The plastic cover of a site vehicle hangs out beyond its metal body, and its long skirts would flap. One bracket on each side ties the skirt's middle to the body.

Measured from the skirt screw's centre:
- The skirt is 3 mm thick and leans inward by 4° going up. Its inner face is 65 mm out from the body wall.
- An M4 screw enters from outside; the bracket provides its thread, as nobody can reach behind.
- Two 4 mm rivets in the body wall, 29 mm higher and 21 mm to each side.
- The skirt's lower edge is 11 mm below the screw; the bracket should not show under it.
- Wheels begin 72 mm to each side.
- Load: 100 N in or out at the screw, from knees and hands. The cover's weight rests elsewhere.
- Spray and mud; 400 a year.

A strip with two folds bridges the gap: up the body wall, across, and down behind the skirt. The last leg leans by the same 4°, so the screw pulls the skirt flat against it. It ends 8 mm below the screw, still hidden by the skirt.

I use 1.52 mm 5052-H32 aluminium, 56 mm wide. An outward pull of 100 N, 29 mm below the rivets, gives 2.9 N m on the section between their holes, about 160 MPa. The sheet yields at about 193 MPa. The width also spreads the rivets and keeps 44 mm from the wheels.

A clinch nut pressed into a 5.4 mm hole gives the M4 thread, which so thin a sheet could not hold by itself. The part is laser cut and folded, and left bare: this alloy stands rain well and the part is out of sight.

The model, in CadQuery:

```python
"""Skirt stay, drawn in its place on the vehicle: x points out from the vehicle's middle, z up from the bottom of its wheels.
The skirt screw's centre, on the skirt's outer face, is at x = 391.2, y = 0, z = 114."""

import math
import cadquery as cq

THIN = 1.52
COVER_W = 784
COVER_WALL = 3
COVER_DRAFT = 4
SKIRT_Z = 103
SKIRT_SCREW_Z = 114
BODY_W = 646
SIDE_X = BODY_W / 2
STAY_Z, STAY_W, STAY_RIVETS = 131, 56, [(-21, 143), (21, 143)]


def slope(degrees):
    return math.tan(math.radians(degrees))


def bent(t, width, *points):
    """Bent sheet, t thick, whose middle runs through the points (x, z); inside radius t."""
    points = [cq.Vector(*p) for p in points]
    ways = [(b - a).normalized() for a, b in zip(points, points[1:])]
    lefts = [cq.Vector(-w.y, w.x) for w in ways]
    mitres = [lefts[0], *((m + n) * (1 / (1 + m.dot(n))) for m, n in zip(lefts, lefts[1:])), lefts[-1]]
    outline = [p + m * (t / 2) for p, m in zip(points, mitres)] + [p - m * (t / 2) for p, m in zip(points, mitres)][::-1]
    sheet = cq.Workplane("XZ").polyline([(p.x, p.y) for p in outline]).close().extrude(width / 2, both=True)
    for p, m, before, after in zip(points[1:], mitres[1:], ways, ways[1:]):
        inward = math.copysign(t / 2, before.cross(after).z)
        for corner, radius in ((p - m * inward, 2 * t), (p + m * inward, t)):
            sheet = sheet.edges("|Y").edges(cq.selectors.NearestToPointSelector((corner.x, 0, corner.y))).fillet(radius)
    return sheet


def skirt_screw():
    """On the outside of a skirt, pointing out."""
    x = COVER_W / 2 - (SKIRT_SCREW_Z - SKIRT_Z) * slope(COVER_DRAFT)
    return cq.Plane(origin=(x, 0, SKIRT_SCREW_Z), xDir=(0, 1, 0), normal=(1, 0, slope(COVER_DRAFT)))


seat = cq.Workplane(skirt_screw()).workplane(offset=-COVER_WALL - THIN / 2)


def middle(z):
    return seat.plane.origin.x - (z - seat.plane.origin.z) * slope(COVER_DRAFT), z


rivet_holes = cq.Workplane("YZ", origin=(SIDE_X, 0, 0)).pushPoints(STAY_RIVETS).circle(4.2 / 2).extrude(4, both=True)
screw_hole = seat.circle(2.7).extrude(3, both=True)

result = (
    bent(THIN, STAY_W, (SIDE_X + THIN / 2, STAY_Z + 22), (SIDE_X + THIN / 2, STAY_Z), middle(STAY_Z), middle(SKIRT_SCREW_Z - 8))
    .cut(rivet_holes)
    .cut(screw_hole)
)
```
